- The lid of an RF matching box carries a coded magnet. This part holds the safety switch that faces it, so that lifting the lid cuts the power.
- Datum: two M4 studs, 78 mm apart on a level line, on the upright side of the box, which is bare 5052 aluminium. The seat is the face of the studs' feet.
- Magnet: level, its middle 38 mm above the studs, its face 15 mm out from the seat. Its lower edge is 25.5 mm above the studs. Lid and magnet lift straight up.
- Switch: 88 x 25 x 13 mm, with two 4.5 mm holes 78 mm apart. It looks back at the box, 3 mm from the magnet.
- Free space outward from the seat: 90 mm.
- Load: a knock of 50 N on the switch during service.
- Warm, dry cabinet air. 60 a year.

The switch must look back at the box from outside the magnet, so its seat lies 15 + 3 + 13 = 31 mm out. A Z-shaped bracket gets there with two bends: a foot on the studs, a step outward and a flange upward. I cut it by laser from 2 mm 5052 sheet, the same metal as the box, so the two do not corrode each other.

The step runs 15 to 17 mm above the studs, 8.5 mm below the magnet. Nothing lies over the magnet, so the lid lifts freely. The upper flange starts above the studs too, so their nuts can be reached straight from the side.

The bracket is 96 mm wide, 4 mm past the switch at each end. It has four 4.5 mm holes, two in the foot and two in the flange, 38 mm higher.

A knock of 50 N at 38 mm acts on the foot between its holes: 87 x 2²/6 = 58 mm³, so 33 MPa, which is harmless.

The part in FreeCAD (millimetres):

```python
"""Switch bracket, laid on its foot: origin on the seat midway between the studs, x along them, y up, z out from the box."""

import FreeCAD as App
import Part
from FreeCAD import Vector

BOTH = (-1, 1)
CLEAR = {3: 3.4, 4: 4.5, 5: 5.5, 6: 6.6, 8: 9}
SKIN = 2
SENSOR = (88, 25, 13)
SENSOR_HOLES = 78
SENSOR_GAP = 3
SENSOR_LUG = (96, 48)
LID_MAGNET_Z = 134
LID_BRACKET_Z = 96
LID_SENSOR_RISE, LID_SENSOR_OUT = LID_MAGNET_Z - LID_BRACKET_Z, SKIN + 2 * SENSOR[2] + SENSOR_GAP


def round_corners(shape, corners, radius):
    """Round the edges along x that pass through these (y, z) corners."""
    points = [Vector(0, y, z) for y, z in corners]
    edges = [e for e in shape.Edges if any(e.CenterOfMass.distanceToPoint(p) < 1e-4 for p in points)]
    return shape.makeFillet(radius, edges)


SENSOR_SCREWS = [(s * SENSOR_HOLES / 2, 0) for s in BOTH]

t, step = SKIN, 16
radius = 1.5 * t  # at the middle of the sheet
near, far = step - t / 2, step + t / 2
end = LID_SENSOR_RISE + 12
top = LID_SENSOR_OUT + t

profile = [
    (-10, 0),
    (far, 0),
    (far, LID_SENSOR_OUT),
    (end, LID_SENSOR_OUT),
    (end, top),
    (near, top),
    (near, t),
    (-10, t),
]
points = [Vector(-SENSOR_LUG[0] / 2, y, z) for y, z in profile]
bracket = Part.Face(Part.makePolygon(points + points[:1])).extrude(Vector(SENSOR_LUG[0], 0, 0))
bracket = round_corners(bracket, [(far, 0), (near, top)], radius + t / 2)
bracket = round_corners(bracket, [(near, t), (far, LID_SENSOR_OUT)], radius - t / 2)

holes = [
    Part.makeCylinder(CLEAR[4] / 2, top, Vector(u, v, 0))
    for u, _ in SENSOR_SCREWS
    for v in (0, LID_SENSOR_RISE)
]
bracket = bracket.cut(holes)

result = bracket
Part.show(result)
```
